A hand-pushed gantry runs on pairs of wheels, one each side of a leg, on a fixed axle. This part sets each wheel's distance from the leg. On one axle end it also carries a swinging measuring arm.

- Axle: 11.98 mm diameter.
- Leg side: the flat end of a sleeve, 20 mm outside and 12.3 mm bore.
- Wheel side: a sealed 6201 bearing (12 x 32 x 10), its face 8 mm from the sleeve. Only the inner ring, about 18 mm outside, may be touched.
- Measuring arm: 4 mm thick with a 16 mm reamed bore, next to the sleeve. It swings through 5° and must neither bind nor wander sideways.
- An M6 screw in the axle's end clamps the stack with about 3 kN.
- Dusty indoor laboratory.
- 16 a year, all interchangeable.

The part has to fill 8 mm, press on the inner ring alone and act as a pivot. I turn it from free-cutting steel and zinc-plate it. Every spacer gets the pivot, so there is only one kind to make and fit.

From the leg outwards it has three steps:
- **Neck:** 15.94 mm diameter and 4.4 mm long. The arm's 16 mm bore turns on it with 0.06 mm clearance, and the 4 mm arm has 0.4 mm of end play even when the stack is clamped hard.
- **Flange:** 22 mm diameter and 2.6 mm thick. It keeps the arm from sliding towards the wheel; the sleeve's end holds it on the other side.
- **Nose:** 15.94 mm diameter and 1 mm long. It meets the inner ring and holds the flange clear of the seal and outer ring.

The 12.1 mm bore slides over the axle. The neck's section is 85 mm², so 3 kN gives 35 MPa.

The model, in build123d:

```python
"""Wheel spacer."""

from build123d import *

Z = Vector(0, 0, 1)
CUT = Mode.SUBTRACT
WHEEL_W = 40
WHEEL_X = 72
SLEEVE_L = 88
SPACER_BORE = 12.1
PIVOT_D = 15.94
SPACER_FLANGE = 22
SPACER_NECK = 4.4
SPACER_NOSE = 1
SPACER_L = WHEEL_X - WHEEL_W / 2 - SLEEVE_L / 2


def at(point, z=Z, x=None):
    return Plane(Vector(point), x_dir=x, z_dir=z).location


def rod(d, length, start=(0, 0, 0), along=Z, mode=Mode.ADD):
    with Locations(at(start, along)):
        Cylinder(d / 2, length, align=(Align.CENTER, Align.CENTER, Align.MIN), mode=mode)


with BuildPart() as spacer:
    rod(PIVOT_D, SPACER_L)
    rod(SPACER_FLANGE, SPACER_L - SPACER_NECK - SPACER_NOSE, (0, 0, SPACER_NECK))
    rod(SPACER_BORE, SPACER_L, mode=CUT)

result = spacer.part
```
